Service staff must be able to lift a running server's fan out with one hand, releasing it with 30 N at most. Design the housing that makes a 60 × 60 × 56 fan into such a module: six a server, 300,000 a year, air up to 50 °C.

Datum: middle of its pocket (x across, y downstream), z from the floor, mm.

- Pocket: 67.7 × 73; lid at z 85.
- Motherboard from y 22.5 on, top at z 6.
- The left partition, face at x −33.85, 1 thick, has a window y −4.5 to 13.5, z 64.5 to 70.5, for holding the module down.
- Fan: centre at z 38, inlet toward −y, 190 g, screw holes 50 apart for 4 mm screws. Its own plug meets a socket at x 23, y 28, so the module must stay upright on its way down.
- Fingers must not reach the blades from the inlet side.

A catch that bends at every fan change, a finger guard and screw seats in one piece point to a moulding. I take flame-retardant PC-ABS with 2 mm walls. The box is 67 × 72.2 × 83, open below and behind, with a step over the motherboard.

Draft of 0.6° would let it lean in the pocket, so a straight rib on each side keeps the full 67 width up to z 80.

Two finger recesses, 10 deep, are sunk into the top. The left one's floor belongs to a tongue 16 wide and 2 thick, rooted near z 47. Its barb fills the partition's thickness, with a flat top against lifting and a slope below to snap in. A pad stands inboard of the finger, so a pinch pulls the barb inward. Drawing it 1 mm over 23 mm of length takes about 6 N and strains the plastic 0.6%.

The inlet is 55.5 across, with two rings and a cross of 2 mm bars as guard. The inner ring alone, 36 across, would leave gaps of 9.75 mm to the inlet's edge, right in front of the blades, enough for a fingertip while a fan just lifted out is still turning. The outer ring, 45.75 across at the middle of its bar, cuts these gaps to 3.9 mm. Inside the inner ring a finger meets only the fan's hub, 30 across. Two countersunk screws on a diagonal hold the fan.

The model, in FreeCAD:

```python
"""Fan housing. The tongue carries the floor of the left recess and a pad inboard of the finger, so that a pinch draws its barb in."""

from math import radians, tan
import FreeCAD as App
import Part
from FreeCAD import Vector

T = 1
WALL = 2
DRAFT = 0.6
SLOPE = tan(radians(DRAFT))
SIDES = (-1, 1)
FAN_PITCH, FAN_FRONT, FAN_REAR, FAN_TOP, FAN_Z = 68.7, 190, 265, 84, 39
HOUSING_W, HOUSING_L, HOUSING_H, HOUSING_RIB, PINCH_Y = 67, 72.2, FAN_TOP - T, -26, 4.5
TONGUE_W = 16
TONGUE_ROOT = 47
BARB_Z = 70
HOUSING_SHAPE = (HOUSING_W, HOUSING_L, HOUSING_H, PINCH_Y, [(47, 18), (41, 14)])  # with chord and depth of the finger recesses
BOARD_TOP = 7
BOARD_OUTLINE = [(-212, 250), (212, 250), (212, 720), (-96, 720), (-96, 596), (-136, 596), (-136, 560), (-212, 560)]


def block(x0, x1, y0, y1, z0, z1, draft=0):
    a, b, h = abs(x1 - x0) / 2, abs(y1 - y0) / 2, z1 - z0
    inset = h * tan(radians(draft))
    wedge = Part.makeWedge(-a, 0, -b, inset - b, inset - a, a, h, b, b - inset, a - inset)
    wedge.rotate(Vector(0, 0, 0), Vector(1, 0, 0), 90)  # a wedge narrows along y
    wedge.translate(Vector((x0 + x1) / 2, (y0 + y1) / 2, z0))
    return wedge


def rounds(x, y, d, start, end, draft=0):
    """An upright round piece from start to end, up or down; a draft narrows it on the way."""
    h = abs(end - start)
    if draft:
        r1, r2 = d / 2, d / 2 - h * tan(radians(draft))
        if end < start:
            r1, r2 = r2, r1
        piece = Part.makeCone(r1, r2, h)
    else:
        piece = Part.makeCylinder(d / 2, h)
    if x < 0:  # the seam stays outside the housing
        piece.rotate(Vector(0, 0, 0), Vector(0, 0, 1), 180)
    piece.translate(Vector(x, y, min(start, end)))
    return piece


FAN_Y = (FAN_FRONT + FAN_REAR) / 2
STEP_Y = BOARD_OUTLINE[0][1] - 1.5  # dividers and housings step over the motherboard here


def pinch_circle(w, chord, depth):
    r = (chord**2 / 4 + depth**2) / (2 * depth)
    return w / 2 + r - depth, r


def pinches(w, h, y, arcs, grow=0):
    """The two finger recesses, each given by its chord and depth."""
    recesses = []
    for s, arc in zip(SIDES, arcs):
        x, r = pinch_circle(w, *arc)
        recesses.append(rounds(s * x, y, 2 * (r + grow), h, h - 10 - grow, 2))
    return recesses[0].fuse(recesses[1])


def fan_screws(size):
    pitch = {60: 50, 40: 32}[size]
    return [(s * pitch / 2, -s * pitch / 2) for s in SIDES]


def fan_hollow(w, l, h, pinch_y, arcs):
    hollow = block(WALL - w / 2, w / 2 - WALL, WALL - l / 2, l / 2 + 2, 0, h - WALL, draft=DRAFT)
    return hollow.cut(pinches(w, h, pinch_y, arcs, WALL))


def fan_box(w, l, h, pinch_y, arcs, size, fan_z):
    forward = Vector(0, -1, 0)
    box = block(-w / 2, w / 2, -l / 2, l / 2, 0, h, draft=DRAFT).cut(pinches(w, h, pinch_y, arcs))
    box = box.cut(Part.makeCylinder((size - 4.5) / 2, l / 2 + 4, Vector(0, 4 - l / 2, fan_z), forward))

    rear = 3.7 - l / 2  # finger guard
    middle = (0.3 * size + (size - 4.5) / 2) / 2  # the outer ring halves the gap between the inner one and the inlet's edge
    guard = []
    for r in (0.3 * size, middle + WALL / 2):
        ring = Part.makeCylinder(r, 3, Vector(0, rear, fan_z), forward)
        guard.append(ring.cut(Part.makeCylinder(r - WALL, 3, Vector(0, rear, fan_z), forward)))
    for a, b in ((size - 2, WALL), (WALL, size - 2)):
        guard.append(block(-a / 2, a / 2, rear - 3, rear, fan_z - b / 2, fan_z + b / 2))
    box = box.multiFuse(guard).removeSplitter().cut(fan_hollow(w, l, h, pinch_y, arcs))

    for x, z in fan_screws(size):
        profile = [(0, -1), (3.6, -1), (3.6, -0.05), (2.15, 1.4), (2.15, 3), (0, 3), (0, -1)]
        screw = Part.Face(Part.makePolygon([Vector(px, py, 0) for px, py in profile]))
        screw = screw.revolve(Vector(0, 0, 0), Vector(0, 1, 0), 360)
        screw.translate(Vector(x, SLOPE * (fan_z + z) - l / 2, fan_z + z))
        box = box.cut(screw)
    return box


def out(z):
    """The outer face of the left wall at a height."""
    return SLOPE * z - HOUSING_W / 2


y0, y1 = PINCH_Y - TONGUE_W / 2, PINCH_Y + TONGUE_W / 2
x, r = pinch_circle(HOUSING_W, *HOUSING_SHAPE[-1][0])
floor, root, barb = HOUSING_H - 10, TONGUE_ROOT - 1, -(FAN_PITCH + T) / 2

pad = (
    rounds(-x, PINCH_Y, 2 * r - 5.6, floor - WALL, HOUSING_H - 0.5, 1)
    .cut(rounds(-x, PINCH_Y, 2 * r - 9.4, HOUSING_H, floor, 1))
    .common(block(out(floor), 0, y0, y1, 0, HOUSING_H))
)
room = rounds(-x, PINCH_Y, 2 * r - 0.8, TONGUE_ROOT, HOUSING_H).common(
    block(-HOUSING_W, 0, y0 - 2, y1 + 2, 0, HOUSING_H)
)

housing = (
    fan_box(*HOUSING_SHAPE, 60, FAN_Z - T)
    .cut(block(-HOUSING_W, HOUSING_W, STEP_Y - FAN_Y, HOUSING_L, 0, BOARD_TOP, draft=DRAFT))
    .cut(room)
)
for s in SIDES:  # straight ribs keep it upright in its pocket
    housing = housing.fuse(
        block(s * (HOUSING_W / 2 - 1.5), s * HOUSING_W / 2, HOUSING_RIB - 1, HOUSING_RIB + 1, 0, HOUSING_H - 3)
    )

outline = [  # tongue and barb
    (out(root), root), (out(root) + WALL, root), (out(floor) + WALL, floor), (out(floor), floor),
    (out(BARB_Z), BARB_Z), (barb, BARB_Z), (barb, BARB_Z - 0.6), (out(BARB_Z - 5), BARB_Z - 5),
]
tongue = Part.Face(Part.makePolygon([Vector(px, y1, pz) for px, pz in outline + outline[:1]]))
tongue = tongue.extrude(Vector(0, -TONGUE_W, 0))

result = housing.fuse(tongue).fuse(pad).removeSplitter()
Part.show(result)
```
